- Closes the upper end of an air cylinder that is bored into a gripper's cone. It also centres the cone on the barrel above.
- Datum: the joint face between barrel and cone, measured downward.
- Both parts have a recess of 116 mm, 5 mm deep, at the joint. Above it the barrel is open to 110 mm.
- Below the recess the cone's bore is 63 mm, hard anodised.
- The piston's upper stop is at 35 mm. An air port enters the bore at 38 mm.
- 6 bar, so 1,870 N upward. The returning piston strikes with up to 1,750 N.
- Six bolts outside the recess clamp barrel and cone together.
- 3,000 a year.

The joint's own bolts can hold the cap, so it needs no screws. A rim of 115.92 mm lies in both recesses and centres the two parts within 0.08 mm. It is 9.8 mm thick in a room of 10, so barrel and cone still meet face to face. Air presses the rim on the barrel's 3 mm ledge with only about 2.7 MPa, chamfers taken off.

A plug of 62.92 mm reaches 30 mm down the bore and forms the piston's stop, just above the port. Near its end a groove of 57.2 mm diameter and 4.8 mm width takes an O-ring of 3.5 mm cord. The 2.9 mm gap squeezes it by 17%.

All of it is round, so it is turned from 6061-T6 bar. It stays solid.

The part in CadQuery (millimetres):

```python
"""Cylinder cap.

Z points down from the rim's upper face, which lies 4.8 above the joint face when the rim rests in the cone's recess.
"""

import cadquery as cq

LEAD_IN = 0.5

HEAD_PLAY = 0.08
CAP_RIM = (116, 5)
AIR_BORE = 63
AIR_GROOVE = (57.2, 4.8)
CYLINDER_CAP = [(CAP_RIM[0] - HEAD_PLAY, 2 * CAP_RIM[1] - 0.2), (AIR_BORE - HEAD_PLAY, 30)]  # steps (diameter, length), from Z = 0

(rim_d, rim_length), (head_d, head_length) = CYLINDER_CAP
d, z, width = AIR_GROOVE[0], 28, AIR_GROOVE[1]

piece = (
    cq.Workplane("XY")
    .circle(rim_d / 2)
    .extrude(rim_length)
    .edges("%CIRCLE")
    .chamfer(LEAD_IN)
)
piece = (
    piece.faces(">Z")
    .workplane()
    .circle(head_d / 2)
    .extrude(head_length)
    .faces(">Z")
    .edges()
    .chamfer(LEAD_IN)
)

groove = cq.Workplane("XY", origin=(0, 0, z)).circle(d).circle(d / 2).extrude(width)

result = piece.cut(groove)
```
